A serving tray needs a raised edge so that glasses don't slide off. The tray itself is an ABS sheet, 476 x 292 x 10 mm, with corners of 9 mm radius. Take its underside as datum.

Your rim goes right round the sheet and must stand 12 to 18 mm above its top. A bright steel band, 18 mm high and 1 mm thick, will be stuck round the outside, from 1 to 19 mm above the datum, so that face must be flat and upright. Nothing may hang below the sheet.

Rooms run from 5 to 40 °C. Guests lean on the front edge with up to 200 N, and the tray is wiped after every meal, so no crevice may hold food. Black, please. One per robot, 300 a year.

An even strip round a rectangle is quickest bent from flat bar. I choose aluminium, 3 x 25 mm: it starts level with the sheet's underside and stands 15 mm above its top. The corners bend to 10.1 mm inside, over three thicknesses. The ends meet at the middle of the back with a gap of 0.4 mm. Powder coat makes it black.

Square edges would be too sharp for leaning arms and wiping hands, and powder coat runs thin there. So before coating, both long top edges are rounded to 1 mm and the others broken by 0.3 mm. The outer face stays flat from 0.3 to 24 mm above the datum, which leaves room for the steel band. The breaks widen the mouth of the gap to 1 mm.

ABS grows more than aluminium, by about 66 millionths a degree. Over 476 mm and 35 degrees that is 1.1 mm, or 0.55 at each end. A tight rim would be strained by it. So I leave 1.1 mm all round for an elastic, food-safe adhesive, which also closes the crevice and must fill the gap between the ends. Cured at room temperature, it gives by about 0.3 mm either way.

The lean goes through that bond. If only 100 mm of it shares the load, 200 N over 100 x 10 mm is 0.2 MPa in shear, which should be tried on a sample.

CAD program (CadQuery, mm):

```python
"""Tray rim. z = 0 is at half its height, 12.5 above the sheet's underside; the tray's back is at +y."""

import cadquery as cq

TRAY_FLOOR = (476, 292, 10)
TRAY_CORNER = 9
RIM = (3, 25)
JOINT_GAP = 0.4
TOP_ROUND, EDGE_BREAK = 1, 0.3  # radius of the long top edges, for arms and hands; chamfer of all others
RIM_OUT = 1.1  # an elastic bond line, in which the ABS floor grows and shrinks inside its aluminium rim
out = RIM_OUT
section = RIM

outer, inner = (
    cq.Workplane("XY")
    .box(TRAY_FLOOR[0] + 2 * grow, TRAY_FLOOR[1] + 2 * grow, section[1])
    .edges("|Z")
    .fillet(TRAY_CORNER + grow)
    for grow in (out + section[0], out)
)
joint = cq.Workplane("XY").box(JOINT_GAP, 20, section[1]).translate((0, TRAY_FLOOR[1] / 2, 0))
strip = outer.cut(inner).cut(joint)

# the long top edges, then those under the bar and round its two ends
strip = strip.faces(">Z").edges().filter(lambda e: e.Length() > 2 * RIM[0]).fillet(TOP_ROUND)
strip = (
    strip.edges()
    .filter(
        lambda e: e.Center().z < 0.01 - RIM[1] / 2
        or (e.Center().y > 0 and abs(e.Center().x) < JOINT_GAP)
    )
    .chamfer(EDGE_BREAK)
)

result = strip
```
